This gear is a steering servo's output shaft. Heights are from the servo's base; angles are from +x, toward the lead.

- Driving pinion: 9 teeth, module 0.5, 25°, shift 0.3, 5.75 over tips, axis 8.4 mm away at 180°, z = 20.6 to 23.8. Ratio 2.67:1.
- On the pinion's axis: a 12.25 mm wheel, z = 23.8 to 26.1; below, a 3.7 mm pinion up to 20.55 and a 12.15 mm wheel up to 18.8.
- Lower bore: 4.32 mm, z = 15.8 to 19.15, with a 6.4 mm thrust face on top.
- Upper bore: 6.12 mm, z = 26.45 to 28; thrust face at 23.55, on the end of a 7.8 mm collar.
- Sensor shaft, from below: 2.5 mm, 1.8 over flats, up to 21.8; the flats face ±y at mid-travel. The sensor's body reaches up to 15.8.
- Stop faces at ±116°, z = 23.75 to 26.6; the shaft must stop at ±98°.
- Horn: 25-tooth 5.9 mm spline, tip at 32.3, 2.2 mm tapping screw.

Load: 0.26 N·m, and 17 N sideways at z = 30.3. 300,000 a year.

At stall the teeth carry 260 / 6.1 = 43 N, about 70 MPa at the root. Acetal would yield, so wheel and shaft are one moulding in PA6-GF30.

The neighbouring 12.25 mm wheel comes within 2.275 mm of this axis. The shaft is necked to 4.2 mm there, between the wheel and a 6 mm journal, and two slides form the neck. Torsion in it is 16 × 260 / (π × 4.2³) = 18 MPa.

The wheel has 24 teeth. They run on below the mesh as stiffening, with the tips cut back 0.2 mm to clear the small pinion there. The underside is dished to a 1.4 mm web.

A lug on top spans ±18°, so it meets the stop faces at ±98°. It points to +x, because on the other side it would hit the neighbouring wheel. Crush ribs in the lower slot take the play out of the sensor's flats. A pin gate on the hidden lower end fills the wheel from its hub.

The model, in FreeCAD:

```python
"""Output gear."""

import math
import FreeCAD as App
import Part
from FreeCAD import Vector

BLEND_R = 0.15
TOP_Z = 27.6
BOSS_H = 0.4
DECK_Z = 17.8
DECK_T = 2
LEAD_IN = 0.3
ROOT_R = 0.3
PLAY = 0.05
LEAST_DRAFT = 0.6
# Last stage: counts of teeth, the pinion's shift, diameters over the tips
MODULE, CENTRES, PINION, WHEEL, SHIFT, PINION_D, WHEEL_D = 0.5, 8.4, 9, 24, 0.3, 5.75, 13
PRESSURE_ANGLE, BACKLASH, ROOT_CLEARANCE = 25, 0.05, 0.25  # the last in modules
FACES = (0.8, 1.1, 2.1, 2.85)
WHEEL_GAP = 0.35
DECK_GAP = 0.2
TIP_ROOM = 0.2
GEAR_RIM = 0.9
GEAR_WEB = 1.4
SPLINE_TEETH, SPLINE_D, SPLINE_ROOT_D, SPLINE_TOP, SPLINE_CHAMFER = 25, 5.9, 5.4, 32.3, 0.45
HORN_HOLE_D, HORN_RECESS_D, HORN_RECESS_DEPTH = 1.75, 3, 0.25
HORN_HOLE_DEPTH = 6
JOURNAL_D = 6
SHANK_D = 4.2
SADDLE_D = 6.4
LUG_X = 4.1
LUG_ANGLE = 36
LUG_H = 2
END_ROOM = 0.45
POT_SHAFT_D = 2.5
POT_FLATS = 1.8
POT_SHAFT_L = 6
CRUSH_R, CRUSH = (0.1, 0.2), 0.05  # crush ribs take the play out of the sensor's shaft

UP = Vector(0, 0, 1)


def lean(height):
    return height * math.tan(math.radians(LEAST_DRAFT))


class Teeth:
    def __init__(self, count, module, shift, thinning, tip, root, z0, z1, phase):
        self.count, self.module, self.shift, self.thinning = count, module, shift, thinning
        self.tip, self.root, self.z0, self.z1, self.phase = tip, root, z0, z1, phase


def involute(angle):
    return math.tan(angle) - angle


def mating_wheel(z0, z1, phase=0.5):
    """The wheel's toothing between two heights; its shift makes up the centre distance."""
    pressure, count = math.radians(PRESSURE_ANGLE), PINION + WHEEL
    working = math.acos(MODULE * count / 2 * math.cos(pressure) / CENTRES)
    shifts = (involute(working) - involute(pressure)) * count / 2 / math.tan(pressure)
    root = CENTRES - PINION_D / 2 - ROOT_CLEARANCE * MODULE
    return Teeth(WHEEL, MODULE, shifts - SHIFT, BACKLASH, WHEEL_D / 2, root, z0, z1, phase)


FIRST_Z = DECK_Z + DECK_GAP
SECOND_Z = FIRST_Z + FACES[0] + WHEEL_GAP
FOURTH_Z = SECOND_Z + FACES[1] + WHEEL_GAP
THIRD_Z = FOURTH_Z + FACES[3] + WHEEL_GAP
WHEEL_3_TOP = THIRD_Z + FACES[2] + TIP_ROOM
OUTPUT_WHEEL = mating_wheel(SECOND_Z + PLAY, FOURTH_Z + FACES[3])
POT_Z = DECK_Z - DECK_T
SHANK_Z, NECK_TOP, SLOT_TOP = POT_Z + WHEEL_GAP, WHEEL_3_TOP + WHEEL_GAP, POT_Z + POT_SHAFT_L + END_ROOM


def polar(radius, angle, z=0):
    return Vector(radius * math.cos(math.radians(angle)), radius * math.sin(math.radians(angle)), z)


def line(start, end):
    return Part.LineSegment(start, end).toShape()


def arc(start, middle, end):
    return Part.Arc(start, middle, end).toShape()


def spline_through(points):
    curve = Part.BSplineCurve()
    curve.interpolate(points)
    return curve.toShape()


def gear_outline(teeth):
    """Involute teeth with round roots, the first tooth phase pitches past +x."""
    pressure = math.radians(PRESSURE_ANGLE)
    base, tip, root = teeth.module * teeth.count / 2 * math.cos(pressure), teeth.tip, teeth.root
    foot, pitch = max(base, root + teeth.module / 3), 360 / teeth.count
    thickness = math.pi / 2 + 2 * teeth.shift * math.tan(pressure) - teeth.thinning / teeth.module

    def half_angle(radius):
        return math.degrees(thickness / teeth.count + involute(pressure) - involute(math.acos(min(base / radius, 1))))

    radii = [foot + (tip - foot) * share for share in (0, 0.15, 0.4, 0.7, 1)]
    edges = []
    for k in range(teeth.count):
        angle = (k + teeth.phase) * pitch
        rising = [polar(r, angle - half_angle(r), teeth.z0) for r in radii]
        falling = [polar(r, angle + half_angle(r), teeth.z0) for r in radii]
        edges += [spline_through(rising),
                  line(rising[-1], falling[-1]),
                  spline_through(falling[::-1]),
                  arc(falling[0], polar(root, angle + pitch / 2, teeth.z0),
                      polar(foot, angle + pitch - half_angle(foot), teeth.z0))]
    return Part.Face(Part.Wire(edges))


def toothing(teeth):
    """A toothed disc."""
    return gear_outline(teeth).extrude(Vector(0, 0, teeth.z1 - teeth.z0))


def flatted(diameter, flats, z):
    """A circle with two flats, which face along y."""
    r, y = diameter / 2, flats / 2
    x = math.sqrt(r ** 2 - y ** 2)
    a, b, c, d = Vector(x, -y, z), Vector(x, y, z), Vector(-x, y, z), Vector(-x, -y, z)
    return Part.Wire([arc(a, Vector(r, 0, z), b), line(b, c), arc(c, Vector(-r, 0, z), d), line(d, a)])


def turned(corners, x=0, y=0):
    """A round body about the upright through (x, y), from its corners (radius, z) or (radius, z, rounding)."""
    points = [Vector(corner[0], 0, corner[1]) for corner in corners]
    count = len(points)
    ends, arcs = [], []  # where the outline reaches and leaves each corner, and the rounding between
    for i, corner in enumerate(corners):
        point = points[i]
        if len(corner) > 2:
            back = (points[i - 1] - point).normalize()
            ahead = (points[(i + 1) % count] - point).normalize()
            half, rounding = back.getAngle(ahead) / 2, corner[2]
            reach = rounding / math.tan(half)
            start, end = point + back * reach, point + ahead * reach
            middle = point + (back + ahead).normalize() * (rounding / math.sin(half) - rounding)
            ends.append((start, end))
            arcs.append([arc(start, middle, end)])
        else:
            ends.append((point, point))
            arcs.append([])
    edges = []
    for i in range(count):
        edges += arcs[i] + [line(ends[i][1], ends[(i + 1) % count][0])]
    body = Part.Face(Part.Wire(edges)).revolve(Vector(0, 0, 0), UP, 360)
    return body.translated(Vector(x, y, 0))


def drafted(points, height):
    """An upright body with draft on a counterclockwise polygon; cones run up from its hollow corners."""
    count, inset, rise = len(points), lean(height), Vector(0, 0, height)
    inward = [UP.cross(points[(i + 1) % count] - points[i]).normalize() for i in range(count)]
    faces, ends, arcs = [Part.Face(Part.makePolygon(points + points[:1]))], [], []
    for i, point in enumerate(points):
        before, after, top = inward[i - 1], inward[i], point + rise
        if before.cross(after).z < 0:
            start, end = top + before * inset, top + after * inset
            ends.append((start, end))
            arcs.append([arc(start, top + (before + after).normalize() * inset, end)])
            faces += line(point, end).revolve(point, UP, math.degrees(before.getAngle(after))).Faces
        else:
            corner = top + (before + after) * (inset / (1 + before.dot(after)))
            ends.append((corner, corner))
            arcs.append([])
    edges = []
    for i in range(count):
        following = (i + 1) % count
        start, end = ends[i][1], ends[following][0]
        edges += arcs[i] + [line(start, end)]
        faces.append(Part.Face(Part.makePolygon([points[i], points[following], end, start, points[i]])))
    faces.append(Part.Face(Part.Wire(edges)))
    return Part.makeSolid(Part.Shell(faces))


def crush_ribs(spacing, gap, z0, z1):
    """Four tapered ribs, two on each side of a part that is gap wide; they bite deepest at z1."""
    section = [(0, z0), (CRUSH_R[0], z0), (CRUSH_R[1], z1), (0, z1)]
    return [turned(section, sx * spacing / 2, sy * (gap / 2 + CRUSH_R[1] - CRUSH)) for sx in (-1, 1) for sy in (-1, 1)]


wheel, journal_top, shank_r = OUTPUT_WHEEL, TOP_Z + BOSS_H - PLAY, SHANK_D / 2

# Spline, chamfered for the horn
pitch = 360 / SPLINE_TEETH
flanks = ((SPLINE_ROOT_D, -0.42), (SPLINE_D, -0.14), (SPLINE_D, 0.14), (SPLINE_ROOT_D, 0.42))
gear = drafted([polar(d / 2, (k + share) * pitch, journal_top) for k in range(SPLINE_TEETH) for d, share in flanks],
               SPLINE_TOP - journal_top)
gear = gear.cut(turned([(SPLINE_ROOT_D / 2 - 2 * PLAY, SPLINE_TOP), (JOURNAL_D / 2, SPLINE_TOP - SPLINE_CHAMFER),
                        (JOURNAL_D / 2, SPLINE_TOP)]))

# Shank, neck that clears the 12.25 mm wheel, and journal
gear = gear.fuse(turned([(0, SHANK_Z), (shank_r - TIP_ROOM, SHANK_Z), (shank_r, SHANK_Z + LEAD_IN),
                         (shank_r, wheel.z0, TIP_ROOM), (JOURNAL_D / 2, wheel.z0), (JOURNAL_D / 2, wheel.z1),
                         (shank_r, wheel.z1, WHEEL_GAP), (shank_r, NECK_TOP, WHEEL_GAP),
                         (JOURNAL_D / 2, NECK_TOP + PLAY), (JOURNAL_D / 2, journal_top), (0, journal_top)]))

# Wheel; its teeth run on below the mesh as a stiffening, with their tips taken back for the 3.7 mm pinion
stub_r, rim_r, web_z = wheel.tip - TIP_ROOM, wheel.root - GEAR_RIM, wheel.z1 - GEAR_WEB
gear = gear.fuse(toothing(wheel)).removeSplitter()
gear = gear.cut(turned([(stub_r, wheel.z0), (stub_r, FOURTH_Z - TIP_ROOM), (wheel.tip + TIP_ROOM, FOURTH_Z + TIP_ROOM),
                        (wheel.tip + TIP_ROOM, wheel.z0)]))
gear = gear.cut(turned([(SADDLE_D / 2, wheel.z0), (SADDLE_D / 2 + PLAY, web_z, ROOT_R), (rim_r - PLAY, web_z, ROOT_R),
                        (rim_r, wheel.z0)]))

# Stop lug
corner = LUG_X * math.tan(math.radians(LUG_ANGLE / 2))
back_r = wheel.root - BLEND_R
back = [polar(back_r, angle, wheel.z1) for angle in (-LUG_ANGLE / 2, 0, LUG_ANGLE / 2)]
front = Part.makePolygon([back[2], Vector(LUG_X, corner, wheel.z1), Vector(LUG_X, -corner, wheel.z1), back[0]])
lug = Part.Face(Part.Wire([arc(*back)] + front.Edges)).extrude(Vector(0, 0, LUG_H))
gear = gear.fuse(lug).removeSplitter()

# Slot that grips the flats of the potentiometer's shaft
slot = Part.makeLoft([flatted(POT_SHAFT_D + play, POT_FLATS + play, z)
                      for z, play in ((SHANK_Z, 2 * LEAD_IN), (SHANK_Z + LEAD_IN, 2 * PLAY), (SLOT_TOP, PLAY / 2))],
                     True, True)
gear = gear.cut(slot)
gear = gear.fuse(crush_ribs(POT_FLATS / 2, POT_FLATS, SHANK_Z + 2 * LEAD_IN, SLOT_TOP)).removeSplitter()

# Hole for the horn's 2.2 mm tapping screw
recess_z, floor_z = SPLINE_TOP - HORN_RECESS_DEPTH, SPLINE_TOP - HORN_HOLE_DEPTH
gear = gear.cut(turned([(0, SPLINE_TOP), (HORN_RECESS_D / 2, SPLINE_TOP), (HORN_RECESS_D / 2 - PLAY, recess_z),
                        (HORN_HOLE_D / 2, recess_z), (HORN_HOLE_D / 2 - lean(HORN_HOLE_DEPTH), floor_z), (0, floor_z)]))

result = gear
Part.show(result)
```
